A hollow robot arm has a hand hole through which fitters reach a cable clip. Design the lid.

The hole is 108 mm square with R14 corners. Around it lies a machined rim, 150 mm square, with an M6 thread at each corner of a 130 mm square; all are centred on the hole. A rubber gasket, 1 mm thick when squeezed, lies between rim and lid.

The arm holds air at up to 5 kPa above the booth. The booth contains explosive solvent vapour, so the lid must not collect charge: it needs a metal path to the arm, although the gasket insulates it. The visible middle should carry the robot's grey paint. 300 a year.

Pressure hardly loads this lid: 5 kPa on 108 x 108 mm is 58 N, shared by four screws. Earthing shapes it instead. The gasket insulates, so the current must pass through the screws, and their heads need bare metal.

I cut a 150 mm square from 6061-T6 plate by laser and mill a rim 17 mm wide down by 1 mm. That leaves 4 mm at the rim and a raised panel of 116 mm square, 5 mm thick. The step gives the painter a clear edge: the panel is painted and the rim stays bare.

The M6 heads are 10 mm across and sit 65 mm from the centre lines. Their inner edges are at 60 and the panel ends at 58, so they clear it by 2 mm each way, and by 6.6 mm across its rounded corners, where they are nearest. The holes are 6.6 mm. Tumbling takes the burrs off before painting.

The part in FreeCAD (millimetres):

```python
"""Access plate, drawn in its place on the arm: the hole's centre is at x = 0, z = 189. The underside lies on the gasket at y = -240, and the outside faces -Y."""

import FreeCAD as App
import Part
from FreeCAD import Vector

GASKET = 1
CLEARANCE = 6.6  # M6

PLATE_RIM, PLATE_RISE = 17, 1  # width of the bare rim, and height of the raised panel above it

centre = (0, 189)
size = 150
face = -239
thick = 4
points = [(u, v) for u in (-65, 65) for v in (124, 254)]


def above(height):
    return face - (GASKET + height)


def slab(size, radius, start, end):
    """A square with rounded corners, extruded from start down to end."""
    corner = Vector(centre[0] - size / 2, end, centre[1] - size / 2)
    box = Part.makeBox(size, start - end, size, corner)
    corners = [e for e in box.Edges if e.BoundBox.XLength < 0.01 and e.BoundBox.ZLength < 0.01]
    return box.makeFillet(radius, corners)


cover = slab(size, 6, above(0), above(thick))
holes = [Part.makeCylinder(CLEARANCE / 2, thick + 2, Vector(u, above(thick) - 1, v), Vector(0, 1, 0)) for u, v in points]
cover = cover.cut(holes)

panel = slab(size - 2 * PLATE_RIM, 4, above(thick), above(thick + PLATE_RISE))

result = cover.fuse(panel).removeSplitter()
Part.show(result)
```
